In an outrunner motor for a drone, this part joins the magnet ring, the shaft and the propeller, and turns at up to 3,850 rpm with 5 N m and 147 N of upward thrust. Heights count from the top face of the upper bearing, whose inner ring has a 12 mm bore and is 15.8 mm across. The steel magnet ring has a bore of 85.6 mm, is 88.6 mm across and ends at 4 mm; the magnets inside it, in to a radius of 41 mm, end at 1 mm. Copper coils between radii of 27 and 38.5 mm reach 3.5 mm, the stator's iron, from the post out to a radius of 40.5 mm, reaches 1 mm, and the fixed post, 32 mm across, ends at 0. The propeller hub sits at 9 mm on four M3 screws at ±10 and ±12 mm; the shaft is 12.02 mm there. The coils need cooling air, and the yearly need is 1,200 pieces.

Balance depends on shaft bore and ring spigot being concentric, so both are turned in one chucking from 6061-T6. The cap is then anodised with its shaft bore plugged, because the film would narrow the bore by about 0.01 mm and add a quarter to its press.

- The spigot is 85.56 mm across, 0.04 mm under the ring's bore, and the ring is bonded on. A press fit would loosen in the cold, because aluminium shrinks more than steel.
- The shaft bore is 11.98 mm, a 0.04 mm press on the shaft.
- A 15 mm hub reaches down to the bearing's inner ring and touches nothing else.
- Round it the cap is 7 mm thick for the M3 threads, and it stays 2 mm above the post and 1 mm above the stator's iron. Over the coils it thins to 2.4 mm, which leaves 3.1 mm of air.
- Twelve vents, 2 mm high and narrowing from about 13 mm outside to 8.7 mm inside, are bites of a 16 mm slot cutter just above the spigot's shoulder, so the ring doesn't cover them.

The part in CadQuery (millimetres):

```python
"""Bell cap. Heights here are 35 mm more than the brief's: the upper bearing's top face lies at POST_TOP."""

import cadquery as cq

BELL_TOP = 44
YOKE_TOP = 39
YOKE_BORE = 85.6
CAP_D = 87
VENTS = 12
STATOR_Z = 16
STATOR_H = 20
POST_TOP = 35
MOTOR_SHAFT = 12
HUB_SCREWS = [(x, y) for x in (10, -10) for y in (12, -12)]

CAP_SPIGOT_D, CAP_SPIGOT_END = YOKE_BORE - 0.04, STATOR_Z + STATOR_H  # centres the magnet ring, which is bonded to spigot and shoulder with heat-resistant epoxy
CAP_OUTSIDE = [
    (CAP_D / 2 - 0.8, BELL_TOP),
    (CAP_D / 2, BELL_TOP - 0.8),
    (CAP_D / 2, YOKE_TOP),
    (CAP_SPIGOT_D / 2, YOKE_TOP),
    (CAP_SPIGOT_D / 2, CAP_SPIGOT_END + 0.5),
    (CAP_SPIGOT_D / 2 - 0.3, CAP_SPIGOT_END + 0.1),
]
CAP_WEB, CAP_RIM_R, CAP_BOSS_R, CAP_BOSS_Z, CAP_HUB_R = 41.6, 41, 20, 37, 7.5
VENT_D, VENT_R, VENT_Z, VENT_H = 16, 47.5, 39.6, 2  # a vent is the bite of a slot cutter, above the spigot

vents = (
    cq.Workplane("XY", origin=(0, 0, VENT_Z))
    .polarArray(VENT_R, 0, 360, VENTS)
    .circle(VENT_D / 2)
    .extrude(VENT_H)
)

result = (
    cq.Workplane("XZ")
    .polyline([
        *CAP_OUTSIDE,
        (CAP_RIM_R, CAP_OUTSIDE[-1][1]),
        (CAP_RIM_R, CAP_WEB),
        (CAP_BOSS_R, CAP_WEB),
        (CAP_BOSS_R, CAP_BOSS_Z),
        (CAP_HUB_R, CAP_BOSS_Z),
        (CAP_HUB_R, POST_TOP),
        (MOTOR_SHAFT / 2 - 0.01, POST_TOP),
        (MOTOR_SHAFT / 2 - 0.01, BELL_TOP - 0.5),
        (MOTOR_SHAFT / 2 + 0.5, BELL_TOP),
    ])
    .close()
    .revolve(360, (0, 0), (0, 1))
    .cut(vents)
    .faces(">Z")
    .workplane(origin=(0, 0, BELL_TOP))
    .pushPoints(HUB_SCREWS)
    .hole(3)
)
```
